Between each coil side and the steel of a servo motor's core, something must insulate windings fed from a 700 V DC bus, at class F temperatures. The core is 99 mm long; in section, with x measured out from the motor's axis along the slot's middle, each slot opens 2.4 mm wide at x = 16 and has corners at (16.9, ±3.2), (26.6, ±6.8) and (28.0, ±2.9), rounded to 0.5 mm. Wire is laid by a needle that needs a 2.2 mm lane down the middle, copper room is scarce, the end pieces leave 3.2 mm free beyond each end of the core, and 45,000 are used a year.

Every tenth of a millimetre here is lost to copper, so the liner is film rather than a moulding: 0.25 mm polyester faced with aramid paper, for class F. It is cut flat on a steel-rule die and folded hot over a form of the slot's shape.

One strip covers both flanks and the floor. Its edges turn in by 1.7 mm under the tooth tips, where the wire would otherwise touch steel, and leave 3.0 mm open for the needle. Folds have a 0.5 mm outer radius to match the slot's corners.

The strip is 105 mm long. It stands 3 mm out of the core at each end, which lengthens the path from wire to steel where the coil turns round the tooth.

The part in CadQuery (millimetres):

```python
"""Slot liner."""

import math
import cadquery as cq

SHEET = 0.5
SHEETS = 198
CORE_LENGTH = SHEET * SHEETS
TEETH = 9
TOOTH_W, TOOTH_FROM, TOOTH_TO, SLOT_FLOOR = 5.5, 17, 27.3, 28
TIP_ANGLE = 45
LINER_T, LINER_R, LINER_FLAP, LINER_CUFF = 0.25, 0.25, 1.7, 3


def polar(r, angle):
    return r * math.cos(math.radians(angle)), r * math.sin(math.radians(angle))


def turned(point, angle):
    c, s = polar(1, angle)
    return point[0] * c - point[1] * s, point[0] * s + point[1] * c


def lean(depth, angle):
    return depth * math.tan(math.radians(angle))


def slot_corners(inset=0.0):
    """One side of a stator slot, in the frame of the tooth beside it: root of the tip, root of the tooth, corner of the floor."""
    flank, yoke = TOOTH_W / 2 + inset, TOOTH_TO - inset
    return [(TOOTH_FROM + lean(inset, TIP_ANGLE / 2), flank), (yoke, flank), (yoke, slot_floor(yoke, inset))]


def slot_floor(x, inset):
    """How far from a tooth's middle the floor of the slot beside it lies."""
    c, s = polar(1, 180 / TEETH)
    return (SLOT_FLOOR - inset - x * c) / s


def liner_line(inset):
    """The corners of a slot liner's face that lies this far off the steel, about the x axis."""
    tip, root, floor = slot_corners(inset)
    run, rise = polar(LINER_FLAP, TIP_ANGLE)
    side = [turned(p, -180 / TEETH) for p in ((tip[0] - run, tip[1] + rise), tip, root, floor)]
    return [*side, *[(x, -y) for x, y in reversed(side)]]


def bends(inset):
    """Picks the upright edges at the bends of one face of the liner, without its two free ends."""
    corners = [cq.Vector(x, y, CORE_LENGTH / 2) for x, y in liner_line(inset)[1:-1]]
    return lambda edge: any((edge.Center() - corner).Length < 1e-3 for corner in corners)


liner = (
    cq.Workplane("XY", origin=(0, 0, -LINER_CUFF))
    .polyline(liner_line(0) + liner_line(LINER_T)[::-1])
    .close()
    .extrude(CORE_LENGTH + 2 * LINER_CUFF)
)
liner = liner.edges("|Z").filter(bends(0)).fillet(LINER_R + LINER_T)
liner = liner.edges("|Z").filter(bends(LINER_T)).fillet(LINER_R)

result = liner
```
